One of two covers that close the rear half of a mobile robot's chassis. Datum: ground under the wheel axle's middle; y runs toward the rear end, x toward this cover's side, z up, in mm.

- Joints with other covers at x = 0 and y = 0.
- Edge ledge at z = 153.5, inside a frame at x = 269.8 and y = 397.8 (end arc R570, corners R82).
- Two pillars, tops at z = 182, M5 threads at (180, 160) and (45, 308).
- Below: a computer to z = 147 with cables up to 175 round it; a radio to z = 128 in the corner, which needs a radio-transparent roof.
- Wheel hood: R105 round the axle (z = 80), out to x = 269. A trim screw at (253, 73) is driven from above.
- Scanner, 46 square, centred at (0, 356), passes through.
- Posts of 30 mm at (±105, 78) carry a plate at z = 199; the cover slides out along x, lifted 6.
- 500 a year.

The radio rules out metal, and wells, hood and rim in one piece point to injection moulding, so this is an ABS shell about 3 mm thick.

Only the middle needs height. The raised part is 212 mm wide near the axle and narrows to 65 mm at y = 335, like a prow. Its roof underside at 188 clears the cables by 13 mm. Outside it a flat deck at 153.5 covers the radio. The top, at 191, passes under the plate when the cover is lifted 6.

A 165 mm radius cut-out, open at the x = 0 joint, lets the post at x = 105 leave as the cover slides out. The scanner notch opens at the same joint.

Both screws sit in 13 mm wells whose floors rest on the pillars. The prow is still about 96 mm wide at y = 308, so the rearmost well fits inside it.

CAD program (CadQuery, mm):

```python
"""Rear cover."""

import math
import cadquery as cq

HALF_W, END_Y, END_R, END_ANGLE, CORNER_R = 280, 408, 580, 22, 92
CLEARANCE, FLOOR_T = 25, 10
FLOOR_Z = CLEARANCE + FLOOR_T
WHEEL_D = 160
AXLE_Z = WHEEL_D / 2
LEDGE_Z = 150
LEDGE_T = 3.5
COVER_INSET = 10.8
DECK_Z = LEDGE_Z + LEDGE_T
INSIDE_R = 1.5
ROOT_R = 1.2
COVER_T, HUMP_TOP, HUMP_Y = 3, 191, 335
PROW = [(212, -40), (205, 215), (65, HUMP_Y)]
ARCH_R = 105
ARCH_X = 292
ARCH_SCREW_X = 253
ARCH_SCREW_Y = 73
COVER_HOLE_D, WELL_D, WELL_Z = 330, 13, 185
REAR_WELLS = [(180, 160), (45, 308)]
SCANNER_Y = 356
SCANNER_W = 46
BATTERY_H = 141
PAD_T = 3
STRAP_TOP = FLOOR_Z + BATTERY_H + PAD_T + 3
SCREW_HOLE_D = 5.5  # ISO 273 clearance hole for M5


def plan(inset, z, back=0):
    """The right half of the chassis end in plan, drawn inset from its outline."""
    sin, cos = math.sin(math.radians(END_ANGLE)), math.cos(math.radians(END_ANGLE))
    flat = (HALF_W - END_R * sin - CORNER_R * (1 - sin)) / cos
    arc_end = ((END_R - inset) * sin, END_Y - END_R + (END_R - inset) * cos)
    flat_end = (arc_end[0] + flat * cos, arc_end[1] - flat * sin)
    side = (HALF_W - inset, flat_end[1] - (CORNER_R - inset) * cos)
    return (
        cq.Workplane("XY", origin=(0, 0, z))
        .moveTo(0, back)
        .lineTo(side[0], back)
        .lineTo(*side)
        .tangentArcPoint(flat_end, relative=False)
        .lineTo(*arc_end)
        .tangentArcPoint((0, END_Y - inset), relative=False)
        .close()
    )


def hump(inset, z):
    """The raised part of the cover in plan, with a prow behind."""
    points = PROW + [(-x, y) for x, y in PROW[::-1]]
    outline = cq.Wire.makePolygon([(x, y, z) for x, y in points], close=True)
    outline = outline.offset2D(-inset - 0.1, "intersection")[0]
    return outline.fillet2D(18 - inset, outline.Vertices())


def hump_loft(rows):
    return cq.Workplane(obj=cq.Solid.makeLoft([hump(*row) for row in rows], True))


def at_wells(shape, z):
    return (
        cq.Workplane("XY", origin=(0, 0, z))
        .pushPoints(REAR_WELLS)
        .eachpoint(lambda loc: shape.moved(loc))
    )


# Inset and height of the hump's foot, knee and top
HUMP_ROWS = ((0, DECK_Z + 1), (2, 187), (6, HUMP_TOP))

deck = (
    cq.Workplane("XY", origin=(0, 0, DECK_Z))
    .box(800, 900, COVER_T, centered=(True, True, False))
    .union(hump_loft(HUMP_ROWS))
    .edges(
        cq.selectors.BoxSelector(
            (-300, -100, DECK_Z + COVER_T - 0.1),
            (300, 400, DECK_Z + COVER_T + 0.1),
            boundingbox=True,
        )
    )
    .fillet(ROOT_R)
    .intersect(plan(COVER_INSET, DECK_Z, back=-20).extrude(HUMP_TOP))
)

# Seen from the end: two sides that lean in by the draft
half = HALF_W - COVER_INSET
flanks = (
    cq.Workplane("XZ")
    .polyline(
        [
            (-half, DECK_Z),
            (half, DECK_Z),
            (half, DECK_Z + COVER_T),
            (half - 0.6, DECK_Z + 43),
            (0.6 - half, DECK_Z + 43),
            (-half, DECK_Z + COVER_T),
        ]
    )
    .close()
    .extrude(ARCH_R, both=True)
)

# the joint at y = 0, between front and rear covers
joint = (
    cq.Workplane("YZ")
    .polyline([(-400, 0), (-2.5, 0), (1.5, 200), (-400, 200)])
    .close()
    .extrude(400, both=True)
)

# Each top cover parts lengthwise at its scanner
seam = (
    cq.Workplane("XZ")
    .polyline([(-500, 0), (-2.8, 0), (1.2, 200), (-500, 200)])
    .close()
    .extrude(450, both=True)
)

well = (
    cq.Workplane(obj=cq.Solid.makeCone(WELL_D / 2, WELL_D / 2 + 0.4, 8))
    .edges("<Z")
    .fillet(ROOT_R)
    .val()
)

skin = (
    cq.Workplane("YZ", origin=(-ARCH_X, 0, AXLE_Z))
    .circle(ARCH_R)
    .extrude(2 * ARCH_X)  # the hoods over the wheels
    .intersect(flanks)
    .union(deck)
    .cut(joint)
    .cut(seam)
    .cut(at_wells(well, WELL_Z))
)

# The room under the hump, with bosses left standing around the wells
(_, foot), (lean, knee), (top, _) = HUMP_ROWS
foot, knee, roof = foot - 2, knee - 1.3, HUMP_TOP - COVER_T
boss = cq.Solid.makeCone(WELL_D / 2 + 2.5, WELL_D / 2 + 2.9, 8)
room = (
    hump_loft(((COVER_T, foot), (lean + COVER_T, knee), (top + 1.3, roof)))
    .edges()
    .filter(lambda e: e.BoundingBox().zlen < 0.01 and e.Center().z > knee - 0.1)
    .fillet(INSIDE_R)
    .cut(at_wells(boss, STRAP_TOP))
)
boss_roots = [e for wire in room.faces(">Z").val().innerWires() for e in wire.Edges()]
room = room.newObject(boss_roots).fillet(ROOT_R)

arch_room = (
    cq.Workplane("YZ", origin=(-400, 0, AXLE_Z))
    .circle(ARCH_R - COVER_T - 0.3)
    .extrude(800)
)

cover_hole = cq.Workplane("XY", origin=(0, 0, STRAP_TOP)).circle(COVER_HOLE_D / 2).extrude(20)

scanner_notch = (
    cq.Workplane("XY", origin=(0, SCANNER_Y, LEDGE_Z))
    .placeSketch(cq.Sketch().rect(SCANNER_W + 28, SCANNER_W + 10).vertices().fillet(5))
    .extrude(50, taper=-1)
)

screw_holes = (
    cq.Workplane("XY", origin=(0, 0, WELL_Z))
    .pushPoints(REAR_WELLS)
    .circle(SCREW_HOLE_D / 2)
    .extrude(-COVER_T)
)

# for the wheel arch's screw
arch_screw = cq.Workplane(
    obj=cq.Solid.makeCone(4.2, 5, 45, pnt=cq.Vector(ARCH_SCREW_X, ARCH_SCREW_Y, LEDGE_Z))
)

result = (
    skin.cut(room)
    .cut(arch_room)
    .cut(cover_hole)
    .cut(scanner_notch)
    .cut(screw_holes)
    .cut(arch_screw)
)
```
